Between the front cells of a 33.6 V battery and its two main terminals there must be an insulating wall, onto which the leads are soldered and tied; 2,000 a year. Measured from midway between the lower edges of the two cell holders, these offer glue faces from y = ±29.1 to ±35.1, copper tabs folded round the edge at y = 35.1 with a 0.5 mm inner radius lie on the wall at heights of 6.25 to 20.25 and 47.25 to 61.25 mm, and the wrapping comes down to 63 mm. The leads, 5 mm thick, run upright at y = 6.5 and 17.5 and are tied with 2.5 x 1 mm ties at heights of 22.5 and 45 mm, where valleys between the cells leave room behind, and either may be used to pick up the 1.8 kg battery.

Soldering a 5 mm lead takes a lot of heat, and a thermoplastic wall would soften under the tab. Phenolic laminate doesn't melt, insulates well and can be milled. It must not be cut by laser, which chars the edges: char conducts, and both tabs are folded round the same edge with 33.6 V between them. A 1 mm cutter leaves 0.5 mm radii in the slots' corners, which still let the ties through.

The wall is 1.5 mm thick and 69.2 mm wide. That gives 5.5 mm of glue face on each holder, and keeps its edge 0.5 mm inside the cell ends, where the tabs need room for their bend. At 61.25 mm high it backs the upper tab, but for one rounded corner, and stays under the wrapping.

Each lead has a pair of slots, 1.6 x 3.2 mm, 3 mm to either side of its axis. The tie goes through one, behind the wall and back through the other, round 4.4 mm of solid laminate. If someone lifts the battery by a lead, its 18 N goes into the wall and not into the solder.

CAD program (CadQuery, mm):

```python
"""Bulkhead. Covers the front cells and carries the terminals' tabs; each lead is tied to it in a valley between cells.
Drawn flat from the middle of its lower edge: x here is the brief's y, y is the height, and z runs from the tabs' face toward the cells."""

import cadquery as cq

CELL_L = 70.2
CELL_PITCH = 22.5
LINK_T = 0.5
LINK_INSET = 2.25
TAB_W = 14
TAB_LAND = 5
BULKHEAD_T, TIE_W, TIE_T = 1.5, 2.5, 1
LEAD_D = 5
XT90_PITCH = 11
XT90_AT = (31.5, 12)
PLUS_Y, MINUS_Y = (XT90_AT[1] + side * XT90_PITCH / 2 for side in (-1, 1))  # each main lead runs in one upright plane
LEADS = [(PLUS_Y, CELL_PITCH, 1, 2), (MINUS_Y, 2 * CELL_PITCH, -1, 0)]  # y, height of its tie, up or down the bulkhead, and its run past the tie


def tab(pole):
    """The height of a terminal's tab, and how far it reaches across the bulkhead."""
    y, tie, way, _ = LEADS[pole]
    return tie - way * (LINK_INSET + TAB_W / 2), CELL_L / 2 + LINK_T - y + TAB_LAND


tie_slots = (
    cq.Workplane("XY")
    .pushPoints([(y + side * (LEAD_D + TIE_T) / 2, tie) for y, tie, _, _ in LEADS for side in (-1, 1)])
    .rect(TIE_T + 0.6, TIE_W + 0.7)
    .extrude(BULKHEAD_T)
)

result = (
    cq.Workplane("XY")
    .box(CELL_L - 2 * LINK_T, tab(1)[0] + TAB_W / 2, BULKHEAD_T, centered=(True, False, False))
    .edges("|Z")
    .fillet(1.5)
    .cut(tie_slots)
)
```
